The visible cover of a phone gimbal's tilting head turns 32 degrees each way between two fixed plates 40.2 mm apart, each with a bearing flange 13.6 mm across that stands 0.8 mm proud, and the right one (+x) with 6.1 mm stop pins, 23.5 mm from the axis, that reach 6.5 mm inward. Round it lies a cylinder of 60.7 mm diameter that is open at the front and top, and is hollowed up to 1.6 mm deeper over the middle 34 mm, where the lens boss dips under the opening's lower lip. From the tilt axis as datum, it encloses a metal frame 31.6 mm wide that reaches 28 mm up, with a 13 mm pivot boss on each side; a lens 16.4 mm across looks forward (-y) 4.2 mm above the axis, behind a bezel 18.9 mm across and 1.7 mm deep that seats 28.6 mm ahead; and a phone clamp, whose covers begin 11.2 mm in front of and behind the axis, stands 34.1 mm up, with a 22.2 mm spigot 1 mm long and four M2.5 screws at x = ±5.5, y = -4.5 and 3 that run down into the frame. A knock on the phone puts 0.9 N m on the clamp's foot; 50,000 a year, for dry outdoor use.

Painted PC-ABS suits a visible cover that also takes the clamp's pressure. It is moulded in one piece, so no seam crosses the face.

The drum is 59.6 mm across and 39.2 mm long, which leaves 0.5 mm to each plate. One end is closed, with a 16 mm hole that clears the plate's bearing flange by 1.2 mm all round. The other is open, so the shell clears the stop pins and slides over the frame from the side, and a single long mould slide forms the inside. Its wall runs from about 1.7 to 2.1 mm because of that slide's draft.

The neck is 26.4 mm across with a 2 mm wall, and takes the clamp's spigot. Inside it four screw bosses reach down to the frame, so the screws squeeze solid plastic and the knock passes into metal. The lens boss flares back into the drum with a 0.8 mm blend, which ends short of the face even at the sides, where the boss stands only 0.6 mm proud. Its 19 mm recess is 1.8 mm deep, so the bezel sits just below the face. The boss's radius is 11 mm at the face, which leaves a rim of 1.5 mm round the recess, and 14 mm at the foot of the flare. With 12.2 and 16.8 mm, its top would be a lump about 4.5 mm thick on walls of 2 mm, and its sink would show through the paint; the smaller radii leave about 3 mm.

The model, in build123d:

```python
"""Head shell."""

from functools import cache
from math import radians, tan
from build123d import *

TILT_Z = 78  # tilt axis above the floor; the model's origin lies on this axis
CLAMP_Z = 123.3  # axis of the clamp screw
DRAFT = 0.6
BOSS_D = 4.8
M25_CLEAR = 2.9
PIVOT_BOSS_D = 13
DRUM_R, DRUM_X, DRUM_ROOM, DRUM_END = 29.8, 19.6, (27.75, 28.15), 1.6
NECK_R, NECK_WALL = 13.2, 2
NECK_SCREWS = [(x, y) for x in (-5.5, 5.5) for y in (-4.5, 3)]  # all within reach when the jaw is open
LENS_Z, BOSS_Y, BOSS_R, BOSS_BLEND, BOSS_FLARE = 4.2, -30.4, 11, 0.8, (9, 14, -2.5)  # flare: depth, radius there, drop of its centre; slim against sink, and the blend ends short of the face
RING_D = 18.9
RING_SEAT_Y = -28.6
GLASS_D = 16.4
CLAMP_R = 11.2
NECK_TOP = CLAMP_Z - CLAMP_R - TILT_Z
WALL_Y = 11.2
BOTTOM = (Align.CENTER, Align.CENTER, Align.MIN)


def at_x(x):
    """Sketch plane with y and z as its coordinates, facing +x."""
    return Plane.YZ.offset(x)


def at_y(y):
    """Sketch plane with x and z as its coordinates, facing -y."""
    return Plane.XZ.offset(-y)


def at_z(z):
    return Plane.XY.offset(z)


def pins(plane, spots, d, height, draft=DRAFT, mode=Mode.ADD):
    """Round bosses or cored holes, d across at the plane, that narrow along its normal (against it, for a negative height)."""
    with Locations(plane), Locations(*spots):
        turn = (180 if height < 0 else 0, 0, 0)
        if draft:
            Cone(d / 2, d / 2 - abs(height) * tan(radians(draft)), abs(height), rotation=turn, align=BOTTOM, mode=mode)
        else:
            Cylinder(d / 2, abs(height), rotation=turn, align=BOTTOM, mode=mode)


def holes(plane, spots, d, depth, draft=0):
    pins(plane, spots, d, depth, draft, Mode.SUBTRACT)


def profile(*points, plane=Plane.XZ):
    """A closed outline through the points, by default (radius, z) for a revolve."""
    with BuildSketch(plane) as outline:
        with BuildLine():
            Polyline(*points, close=True)
        make_face()
    return outline.sketch


def span(plane, u, v):
    """A rectangle from u[0] to u[1] and from v[0] to v[1]."""
    return profile((u[0], v[0]), (u[1], v[0]), (u[1], v[1]), (u[0], v[1]), plane=plane)


def drum_room():
    with BuildPart() as room:
        revolve(profile((DRUM_END - DRUM_X, 0), (DRUM_END - DRUM_X, DRUM_ROOM[0]), (DRUM_X, DRUM_ROOM[1]), (DRUM_X, 0), plane=Plane.XY), Axis.X)
    return room.part


def neck_room():
    with BuildPart() as room:
        pins(at_z(NECK_TOP), [(0, 0)], 2 * (NECK_R - NECK_WALL), -12, 1)
        pins(at_x(-DRUM_X), [(0, 0)], 2 * DRUM_R, 2 * DRUM_X, 0, Mode.SUBTRACT)
    return room.part


@cache
def make_head_shell():
    depth, flare_r, drop = BOSS_FLARE
    with BuildPart() as shell:
        pins(at_x(-DRUM_X), [(0, 0)], 2 * DRUM_R, 2 * DRUM_X, 0)
        with BuildSketch(at_y(BOSS_Y)), Locations((0, LENS_Z)):
            Circle(BOSS_R)
        with BuildSketch(at_y(BOSS_Y + depth)), Locations((0, LENS_Z + drop)):
            Circle(flare_r)
        loft(ruled=True)
        fillet(shell.edges(Select.NEW), BOSS_BLEND)
        pins(at_z(NECK_TOP), [(0, 0)], 2 * NECK_R, -12, 0)
        add(neck_room(), mode=Mode.SUBTRACT)
        pins(at_z(NECK_TOP), NECK_SCREWS, BOSS_D + 0.2, -6.5, -DRAFT)
        add(drum_room(), mode=Mode.SUBTRACT)
        holes(at_z(NECK_TOP), NECK_SCREWS, M25_CLEAR + 0.1, -9, DRAFT)
        for way in (1, -1):  # the neck stays clear of the clamp's covers
            extrude(span(at_z(NECK_TOP), (-NECK_R, NECK_R), (way * (WALL_Y - 0.2), way * (NECK_R + 1))), 0.15, dir=(0, 0, -1), mode=Mode.SUBTRACT)
        holes(at_x(-DRUM_X), [(0, 0)], PIVOT_BOSS_D + 3, DRUM_END)
        holes(at_y(BOSS_Y), [(0, LENS_Z)], RING_D + 0.1, BOSS_Y - RING_SEAT_Y)
        holes(at_y(RING_SEAT_Y), [(0, LENS_Z)], GLASS_D + 0.8, -6, DRAFT)
    return shell.part


result = make_head_shell()
```
